The open side of a robot vacuum's wheel hub has to be closed so that hair cannot wind round its spokes, with a smooth face and nothing visible holding it. Depths count from the hub's open face. The ABS hub has a bore of radius 26.4 mm at that face, spokes starting 1.6 mm down, a central boss 9.6 mm across whose end is 2.5 mm down with free room round it to radius 6.5 mm and a depth of 4.9 mm, and a web from 9.5 to 11.1 mm with two opposite windows, each 7.6 mm wide, from radius 10.5 to 12.75 mm; behind the web, between radii of 7 and 14 mm, there is room to a depth of 15 mm. It only has to bear knocks from furniture and stay on for the life of the wheel, of which we make 200,000 a year.

A disc 1.6 mm thick fills the depth above the spokes, so it rests on them against knocks and lies flush with the hub. Outside the legs its back falls away, which leaves 1.4 mm at the edge; a hard knock there bends it by up to 0.2 mm before the spokes bear it. Its radius of 25.7 mm leaves 0.7 mm to the bore. A short ring on its back slips over the central boss and centres it.

Two snap legs hold it through the web's windows. Each is 7 mm wide and 1 mm thick at its root, and bends 0.5 mm over a length of 9.65 mm as its barb passes. The strain is 1.5 x 1 x 0.5 / 9.65² = 0.8%, which ABS takes once without harm. The barbs have square undersides, so the cap does not pull off again, and 0.15 mm of play behind the web lets them snap home.

It is injection moulded in ABS. Slides form the undersides of the barbs, so the face needs no openings. The face has one shallow ring groove.

The legs and the ring are 1 mm thick where they meet the 1.6 mm disc, because the face has to come out smooth. More than about 1 mm there, some 60% of the disc, leaves sink marks: legs of 1.4 mm and a ring of 1.25 mm would be 88% and 78% of it.

The model, in CadQuery:

```python
"""Hub cap. The hub's open face is at z = 4.5, and z grows into the hub."""

import math
import cadquery as cq

WALL = 1.6
DRAFT = 1
FINE_DRAFT = 0.6  # ribs, bosses and clips
WHEEL_Z = (4.5, 20.5)
WEB_Z = (14, 15.6)
HUB_BOSS_D = 9.6
CAP_R = 25.7
CAP_EDGE_Z = WHEEL_Z[0] + WALL - 0.2  # its back falls away toward the edge, as draft for the slides
CAP_RING = (6.1, 6.9, 0.5)  # radii and depth of the groove in the cap
CAP_LEG = (11.7, 1, 7, 0.55)  # radius, thickness, width and barb
CAP_CATCH_Z = WEB_Z[1] + 0.15
AXLE_Z = (7, 39.3)


def turned(points):
    """A section (radius, z), revolved about an upright axis."""
    return cq.Workplane("XZ").polyline(points).close().revolve(360, (0, 0, 0), (0, 1, 0))


def ring_wall(inner, outer, root, tip):
    """A round wall with draft on both faces."""
    lean = abs(tip - root) * math.tan(math.radians(DRAFT))
    return turned([(inner, root), (outer, root), (outer - lean, tip), (inner + lean, tip)])


z0, back = WHEEL_Z[0], WHEEL_Z[0] + WALL
r, t, width, barb = CAP_LEG
inner, outer, depth = CAP_RING
catch = CAP_CATCH_Z

leg = (
    cq.Workplane("XZ")
    .polyline([(r, back), (r + t, back), (r + t, catch), (r + t + barb, catch), (r + t + barb, catch + 0.4), (r + 0.5, catch + 2), (r + 0.15, catch + 2)])
    .close()
    .extrude(width, both=True)
    .intersect(
        cq.Workplane("XY", origin=(10, 0, back))
        .rect(20, width)
        .extrude(catch + 3 - back, taper=FINE_DRAFT)
    )
)

cap = turned([(0, z0), (inner, z0), (inner + 0.1, z0 + depth), (outer - 0.1, z0 + depth), (outer, z0), (CAP_R - 0.4, z0), (CAP_R, z0 + 0.4), (CAP_R, CAP_EDGE_Z), (r + t, back), (0, back)])
# a ring that centres the cap on the hub's boss, and two snap legs, all 1 mm thick at the root, against sink marks on the face
cap = cap.union(ring_wall(HUB_BOSS_D / 2 + 0.05, HUB_BOSS_D / 2 + 1.05, back, AXLE_Z[0] + 2))
for turn in (0, 180):
    cap = cap.union(leg.rotate((0, 0, 0), (0, 0, 1), turn))

result = cap
```
